Under the steel cover of a floor grinder's head, four pinions roll round an open, greased ring gear. Dust and slurry fill the space outside. We need a fence round these gears that also carries a seal.

- It hangs from the cover's underside, which is the datum, and is centred on the head.
- The pinions' tips sweep a circle of 508 mm diameter.
- A stainless running face, 530 to 644 mm in diameter, turns below at 70 rpm, 31.5 mm under the datum.
- Screw heads stand on that face outside 607 mm diameter.
- The rubber face seal is made for a 550 mm shaft. It is stretched round the fence, and its lip works across a gap of 2 mm.
- No load but thrown grease and grit. 200 a year.

A ring this large and this low is cheapest as a strip: S235 sheet, laser cut, rolled and welded shut, then powder coated together with the cover it is welded to. Turning it from plate would waste nearly all the material.

The seal sets the outside at 550 mm. With 3 mm sheet the inside is 544 mm, which leaves 18 mm all round to the pinions' tips. The sheet is thick enough to weld to the cover and stay round under the stretched seal.

Its height is 29.5 mm, so the lower edge stands 2 mm above the running face, as the lip needs. The strip has no holes or flanges, since any opening would let grit into the grease.

The model, in CadQuery:

```python
"""Gear guard. Its lower edge lies on z = 0, and the cover's underside, the datum, on z = 29.5."""

import cadquery as cq

LID_Z = 204
COVER_Z = 237
WEAR_RING = (644, 530, 1.5)  # outside, bore, thickness
GUARD_D, GUARD_T, GUARD_GAP = 550, 3, 2  # it fences ring and pinions in, and carries a V-ring that runs on the wear ring
GUARD_Z = LID_Z + WEAR_RING[2] + GUARD_GAP

inside = GUARD_D - 2 * GUARD_T
height = COVER_Z - GUARD_Z

result = cq.Workplane("XY").circle(GUARD_D / 2).circle(inside / 2).extrude(height)
```
